- Two of these, one below and one above the blade roots, join two folding blades to a drone's rotor. One design must serve both places.
- Datum: the rotor's axis, on the motor's flat top face.
- Motor: four M4 threads on a 24 mm circle, 90° apart, and a centring spigot of 9.88 mm diameter, 3 mm high.
- Blades: round root eyes of 28 mm diameter, on M6 bolts 39 mm from the axis. With its washers each root fills 10 mm of height. Each blade must fold at least 90° either way.
- Load at 3,200 rpm: each blade pulls outward with 3.8 kN and lifts with 98 N, acting 356 mm from the axis. The two plates share this.
- Weather, crop chemicals, millions of load cycles.
- 32,000 a year.

A hub that cracks loses a blade, so I mill it from 7075-T6 bar and not from a casting that may hide pores.

The plate is 6 mm thick. Between posts and pivot it narrows to a 20 mm waist. There half the pull gives 1,900 / 120 = 16 MPa, and half the lifting moment, 16.3 N m on 120 mm³, another 136. About 150 MPa in all leaves a factor of three to yield; 6061 would leave less than two. Fillets of 8 mm lead the waist into the 28 mm lobes and the 36 mm centre.

Two posts, 13 × 16 mm, stand 5 mm high on one face. Turned over, a second plate's posts meet them and make the 10 mm gap. They end 5 mm short of the blade eyes, which leaves the roots free to fold. Two of the four M4 holes run through the posts, so these screws clamp solid metal. The lower plate's 10 mm bore centres on the spigot, and the pivot holes are 6.4 mm.

Millions of full load cycles ask for more than a margin to yield. The posts' feet meet the plate where the waist begins, and a sharp corner would at least double the 150 MPa there, to 300. Cycled from zero, 7075-T6 bears a peak of only about 250 MPa (from 159 MPa fully reversed and 572 MPa tensile strength). So each post has a 1.5 mm fillet round its foot. This lowers the stress factor to about 1.35 and the peak to about 200 MPa, and stays 3.5 mm clear of the blade eyes. That margin is thin, so a fatigue test must still confirm it.

CAD program (build123d, mm):

```python
"""Hub plate."""

import math
from build123d import *

UP = (0, 0, 1)
SIDES = (1, -1)
CLEAR = {2: 2.4, 3: 3.4, 4: 4.5, 5: 5.5, 6: 6.6}  # clearance holes


def sin(degrees):
    return math.sin(math.radians(degrees))


def cos(degrees):
    return math.cos(math.radians(degrees))


def tan(degrees):
    return math.tan(math.radians(degrees))


def polar(radius, *angles):
    return [(radius * cos(a), radius * sin(a)) for a in angles]


def oblong(x0, x1, y0, y1, r=0):
    return [(x1, y0, r), (x1, y1, r), (x0, y1, r), (x0, y0, r)]


HUB_PILOT = 10
PIVOT_R = 39
HUB_T = 6
HUB_GAP = 10
HUB_END_R = 14
HUB_MID_R = 18
HUB_WAIST = 10
HUB_SCREW_R = 12
HUB_POST = oblong(7, 20, -8, 8, 4)
HUB_POST_FOOT = 1.5  # fillet round each post's foot, against fatigue
BOLT_HOLE = 6.4  # M6, ISO 273 fine


def path(points, radius=0, close=False):
    """Straights through the points, with an arc at each corner; radius is one figure, or one for each point."""
    points, count = [Vector(p) for p in points], len(points)
    radii, corners = radius if isinstance(radius, list) else [radius] * count, []
    for k, p in enumerate(points):
        if not radii[k] or not close and k in (0, count - 1):
            corners.append((p, None, p))
            continue
        a, b = (p - points[k - 1]).normalized(), (points[(k + 1) % count] - p).normalized()
        half = a.get_angle(b) / 2
        corners.append((p - a * radii[k] * tan(half), p + (b - a).normalized() * radii[k] * (1 / cos(half) - 1), p + b * radii[k] * tan(half)))
    edges = []
    for k, (start, mid, end) in enumerate(corners):
        if mid is not None:
            edges.append(Edge.make_three_point_arc(start, mid, end))
        if (close or k < count - 1) and (corners[(k + 1) % count][0] - end).length > 1e-6:
            edges.append(Edge.make_line(end, corners[(k + 1) % count][0]))
    return Wire(edges)


def outline(points, z=0, grow=0, on=Plane.XY):
    """A sketch from corners (x, y, radius), z above the plane, each side moved outward by grow."""
    if sum(p[0] * q[1] - q[0] * p[1] for p, q in zip(points, [*points[1:], points[0]])) < 0:
        points = points[::-1]
    flat, corners, radii = [Vector(p[0], p[1], z) for p in points], [], []
    for k, p in enumerate(flat):
        a, b = (p - flat[k - 1]).normalized(), (flat[(k + 1) % len(flat)] - p).normalized()
        corners.append(on.from_local_coords(p + (a + b).cross(Vector(UP)) * grow / (1 + a.dot(b))))
        radii.append(max(points[k][2] + math.copysign(1, a.cross(b).Z) * grow, 0.5) if points[k][2:] and points[k][2] else 0)
    return Face(path(corners, radii, close=True))


HUB_SCREWS = polar(HUB_SCREW_R, 0, 180, 90, 270)
HUB_PLAN_R = 8  # blends the lobes into the waist

with BuildPart() as plate:
    with BuildSketch() as plan:
        Circle(HUB_MID_R)
        Rectangle(2 * PIVOT_R, 2 * HUB_WAIST)
        with GridLocations(2 * PIVOT_R, 0, 2, 1):
            Circle(HUB_END_R)
        fillet([v for v in plan.vertices() if abs(abs(v.Y) - HUB_WAIST) < 0.01], HUB_PLAN_R)
    extrude(amount=HUB_T)
    for s in SIDES:
        extrude(outline([(s * x, y, r) for x, y, r in HUB_POST], HUB_T), HUB_GAP / 2)
    mids = [(e, e @ 0.5) for e in plate.edges()]  # the posts' feet lie on the plate's face, inside its outline
    fillet([e for e, m in mids if abs(m.Z - HUB_T) < 0.01 and abs(m.X) < PIVOT_R and abs(m.Y) < HUB_WAIST - 1], HUB_POST_FOOT)
    Hole(HUB_PILOT / 2)
    with Locations(*HUB_SCREWS):
        Hole(CLEAR[4] / 2)
    with GridLocations(2 * PIVOT_R, 0, 2, 1):
        Hole(BOLT_HOLE / 2)

result = plate.part
```
